Technicians reach a machine's switchgear through a doorway 1,300 mm wide and 580 high, closed by a pair of these leaves, flush with the frame; forty leaves are needed a year. Each turns outward past 90 degrees on two upright pins, 6 mm in diameter, at sill and header, 19 mm in from the doorway's side and 9 mm behind the outer face, and it rests on a 1.6 mm washer on the lower pin. The pins are M5 shoulder screws, driven from inside through the leaf's flanges once it stands in the doorway. A bought flush pull snaps into a 24 x 100 mm cut-out, a magnetic catch at the top centre begins 20 mm behind the outer face, and a hood leaves 50 mm of depth behind that face. Two separate parts are welded inside each leaf: a 35 x 14 x 2 mm steel keeper for the catch, in the free upper corner and level with the flanges' edges, and an M5 stud near the upper pin for the leaf's earth strap.

The leaf is a shallow tray of 1.2 mm DC01, laser cut and folded on all four sides. Keeper and earth stud are welded on before it is powder coated, with the stud masked. It measures 645.5 x 576 mm, so a pair leaves 3 mm at each side and in the middle, with 1.6 mm below and 2.4 above.

The 20 mm flanges do three jobs: they stiffen the sheet, bring the back edge level with the catch, and carry the pivots. A 6.3 mm hole through the top and bottom flanges fits the 6 mm pins, so no hinge shows outside. The holes lie 16 mm from the hinged edge and 9 mm behind the face. Round the pin, the rounded front corner sweeps about 17.5 mm, inside the 19 mm to the frame, so the leaf opens without rubbing.

The pull's cut-out is centred 47 mm from the free edge at mid-height, far from the pivots, where little force opens the door. A leaf weighs about 4 kg.

The model, in CadQuery:

```python
"""Base door: one leaf, centred on x and y. Its outer face is at z = 0, its hinged edge at +x, and y runs along its height."""

import cadquery as cq

DEPTH = 1400
TUBE = 50
FOOT_Z = 90
SILL_Z = 770
FLOOR_Z = FOOT_Z + TUBE
INNER_D = DEPTH - 2 * TUBE
LOW_H = SILL_Z - TUBE - FLOOR_Z
SKIN = 1.2
GAP, RETURN = 3, 20
PIVOT_IN = 16
PIVOT_DEEP = 9
PIVOT_D = 6
HANDLE_IN = 47
HANDLE_CUT = (24, 100)


def channel(plane, size, length, depth, t):
    """A sheet with its outer face at z = 0, and two opposite flanges folded down at an inner radius of t."""
    bend = 2 * t
    half = size / 2
    return (
        cq.Workplane(plane)
        .moveTo(-half, -depth)
        .vLineTo(-bend)
        .tangentArcPoint((bend, bend))
        .hLineTo(half - bend)
        .tangentArcPoint((bend, -bend))
        .vLineTo(-depth)
        .hLine(-t)
        .vLineTo(-bend)
        .tangentArcPoint((-t, t))
        .hLineTo(bend - half)
        .tangentArcPoint((-t, -t))
        .vLineTo(-depth)
        .close()
        .extrude(length / 2, both=True)
    )


def tray(width, height, depth, t):
    """A sheet with its outer face at z = 0, and flanges folded down on all four sides at an inner radius of t."""
    bend = 2 * t
    return channel("XZ", width, height - 2 * bend, depth, t).union(
        channel("YZ", height, width - 2 * bend, depth, t)
    )


def leaf_size(width, height):
    return (width - 3 * GAP) / 2, height - 4


width, height = leaf_size(INNER_D, LOW_H)

handle = (
    cq.Workplane("XY", origin=(HANDLE_IN - width / 2, 0, -SKIN))
    .rect(*HANDLE_CUT)
    .extrude(SKIN)
    .edges("|Z")
    .fillet(1)
)
pivot = (
    cq.Workplane("XZ", origin=(width / 2 - PIVOT_IN, 0, -PIVOT_DEEP))
    .circle((PIVOT_D + 0.3) / 2)
    .extrude(height / 2, both=True)
)

result = tray(width, height, RETURN, SKIN).cut(handle).cut(pivot)
```
